This is the outer length of a folding drone arm, from hinge to rotor. Distances run outward from its inner end, which rests on a stop in the hinge.

The hinge's sleeve has a 40.2 mm bore and covers the first 58 mm, with 4.1 mm cross holes on both sides at 14 and 40 mm. The motor's clamp has a 40.1 mm bore and covers 469 to 567 mm, with one 4.1 mm hole at 481 mm, in its right side as seen from the hinge, and a slit underneath. A lamp made for 40 mm tube closes the outer end at 567 mm, and its plug reaches 10 mm into the tube.

The rotor's axis is at 527 mm. It lifts up to 190 N. Three leads run inside and come out on top at 327 mm through a closed grommet that needs a 26 mm hole, just before the speed controller. The arm hangs with its outer end down in the truck, and water mustn't stay in it. We use 600 a year.

Both sleeves fit a 40 mm tube, so what remains to settle is the wall. Bending is greatest at the hinge sleeve's mouth: 190 N x 0.469 m = 89 N m. A 1.2 mm wall has a section modulus of 1,378 mm³, which gives 65 MPa.

The 26 mm cable hole takes metal from the top of the section. There the moment is only 38 N m, and the remaining section sees just under 60 MPa before local peaks. Both are well within 6061-T6.

Drawn tube is sawn to 567 mm, drilled in a jig and anodised black. The jig matters, because the rivet holes must meet those in the sleeves and the cable hole must face up.

A 3 mm drain hole underneath, 556 mm out, lies over the clamp's slit. When the arm hangs, the hole's lower edge is at 557.5 mm, just past the face of the lamp's plug at 557 mm, so the water runs out. A hole only 5 mm further in would end at 552.5 mm and leave 4.5 mm of water, about 5 ml, on the plug.

The model, in CadQuery:

```python
"""Outer tube. It stands up z, with its inner end at z = 0; x points to the arm's underside.
ROTOR_X, FOLD_X, OUTER_TUBE_X, LEAD_EXIT_X and DRAIN_X count from the drone's middle, 473 mm before the inner end."""

import cadquery as cq

ROTOR_X = 1000
FOLD_X = 465
ARM_D, ARM_WALL = 40, 1.2
SLEEVE_STOP = 8
OUTER_TUBE_X = FOLD_X + SLEEVE_STOP
RIVET_X, RIVET_HOLE = (22, 48), 4.1
LEAD_EXIT_X = 800
LEAD_EXIT_D = 26
DRAIN_X, DRAIN_D = 1029, 3  # over the clamp's slit; its edge reaches 0.5 mm past the face of the lamp's plug
MOUNT_TO = 40
MOUNT_RIVET_X = -46
OUTER_TUBE_L = ROTOR_X + MOUNT_TO - OUTER_TUBE_X

tube = cq.Workplane("XY").circle(ARM_D / 2).circle(ARM_D / 2 - ARM_WALL).extrude(OUTER_TUBE_L)

# sleeve rivets, through both walls
sleeve_rivets = (
    cq.Workplane("XZ")
    .pushPoints([(0, x - SLEEVE_STOP) for x in RIVET_X])
    .circle(RIVET_HOLE / 2)
    .extrude(ARM_D, both=True)
)

# mount rivet, through the -y wall only
mount_rivet = (
    cq.Workplane("XZ")
    .center(0, ROTOR_X + MOUNT_RIVET_X - OUTER_TUBE_X)
    .circle(RIVET_HOLE / 2)
    .extrude(ARM_D)
)

# lead exit in the -x wall, drain in the +x wall
lead_exit = (
    cq.Workplane("YZ")
    .center(0, LEAD_EXIT_X - OUTER_TUBE_X)
    .circle(LEAD_EXIT_D / 2)
    .extrude(-ARM_D)
)
drain = (
    cq.Workplane("YZ")
    .center(0, DRAIN_X - OUTER_TUBE_X)
    .circle(DRAIN_D / 2)
    .extrude(ARM_D)
)

result = tube.cut(sleeve_rivets).cut(mount_rivet).cut(lead_exit).cut(drain)
```
